This is the fixed core of a small outrunner motor for a drone: it holds the bearings and the stator, and bolts to an arm. Heights are from the arm's top face, on the motor's axis.

Four M2 screws come up through the arm on a 9 mm circle and end 2.2 mm up. Two ball bearings, 1.5 × 4 × 2 mm, sit at 0 to 2 and 4.7 to 6.7 mm; their inner races are 2.25 mm across and must turn free. The stator stack is bonded on from 3.6 to 5.7 mm. Its bore is 5.04 mm with a flat 2.37 mm from the axis. The windings hang down to 2.7 mm, outside a radius of 3.1 mm. The spinning bell's roof is at 7.0 mm, and its ring comes down to 3.3 mm.

Peak torque is 5.9 mN m, and a crash can push the propeller sideways with 40 N, 12.4 mm up. We make 4,800 a year.

The two bearings must line up, so tube and both seats are turned in one chucking from 7075-T6 bar, the lower seat with a back-boring tool through the middle. The foot is then milled and tapped.

Each seat is 3.99 mm, a light press on the 4 mm bearing, and 2 mm deep. Between them a 3.3 mm bore leaves a shoulder that stops the outer rings and clears the inner races. The tube is 5 mm outside, which leaves 0.5 mm of wall round the upper seat, and 0.35 mm at a flat. That flat, 0.15 mm deep, matches the one in the stator and lines its sheets up.

Below the stack the tube steps out to 6 mm. That step sets the stator's height and passes inside the windings. The 40 N side load bends it by 40 × 12.4 = 496 N mm at the foot, about 29 MPa.

The foot is 2 mm thick, five turns of M2 thread, and stays 0.7 mm below the windings. It is cut back to four rounded lugs, blended into a 7.4 mm middle.

The model, in OpenSCAD:

```openscad
// Motor base.

$fn = 96;
eps = 0.01;

M2 = 2;
FOOT_PCD = 9;
FOOT_T = 2;
LUG_R = 1.9;
FOOT_WAIST_D = 7.4;
FOOT_BLEND = 1.7;
FOOT_HOLES = [for (a = [45, 135, 225, 315]) FOOT_PCD / 2 * [cos(a), sin(a)]];
STEP_D = 6;
TUBE_D = 5;
TUBE_TOP = 6.7;
TUBE_BORE = 3.3;
LEAD_IN = 0.15;
LEAD_L = 0.3;
KEY_FLAT = 0.15;  // a flat on the tube and in each lamination lines the slots up
TUBE_LEAD_IN = 0.1;
BEARING_D = 4;
BEARING_H = 2;
STATOR_Z = 3.6;
BEARING_PRESS = 0.01;
BEARING_SEAT = BEARING_D - BEARING_PRESS;

module foot_outline() {
    offset(r = -FOOT_BLEND) offset(delta = FOOT_BLEND) {
        circle(d = FOOT_WAIST_D);
        for (p = FOOT_HOLES) translate(p) circle(LUG_R);
    }
}

module tube() {
    difference() {
        union() {
            cylinder(d = TUBE_D, h = TUBE_TOP - LEAD_L);
            rotate_extrude()
                polygon([
                    [0, 0],
                    [TUBE_D / 2, 0],
                    [TUBE_D / 2, TUBE_TOP - LEAD_L],
                    [TUBE_D / 2 - TUBE_LEAD_IN, TUBE_TOP],
                    [0, TUBE_TOP]
                ]);
        }
        translate([TUBE_D / 2 - KEY_FLAT, -TUBE_D / 2, -eps])
            cube([TUBE_D, TUBE_D, TUBE_TOP + 2 * eps]);
    }
}

// two bearing seats and the shoulder between them
module bore() {
    seat = [
        [BEARING_SEAT / 2 + LEAD_IN, -eps],
        [BEARING_SEAT / 2 + LEAD_IN, 0],
        [BEARING_SEAT / 2, LEAD_L],
        [BEARING_SEAT / 2, BEARING_H],
        [TUBE_BORE / 2, BEARING_H]
    ];
    rotate_extrude()
        polygon(concat(
            [[0, -eps]],
            seat,
            [for (i = [len(seat) - 1 : -1 : 0]) [seat[i][0], TUBE_TOP - seat[i][1]]],
            [[0, TUBE_TOP + eps]]
        ));
}

difference() {
    union() {
        linear_extrude(FOOT_T) foot_outline();
        cylinder(d = STEP_D, h = STATOR_Z);
        tube();
    }
    bore();
    for (p = FOOT_HOLES)
        translate([p[0], p[1], -eps]) cylinder(d = M2, h = FOOT_T + 2 * eps);
}
```
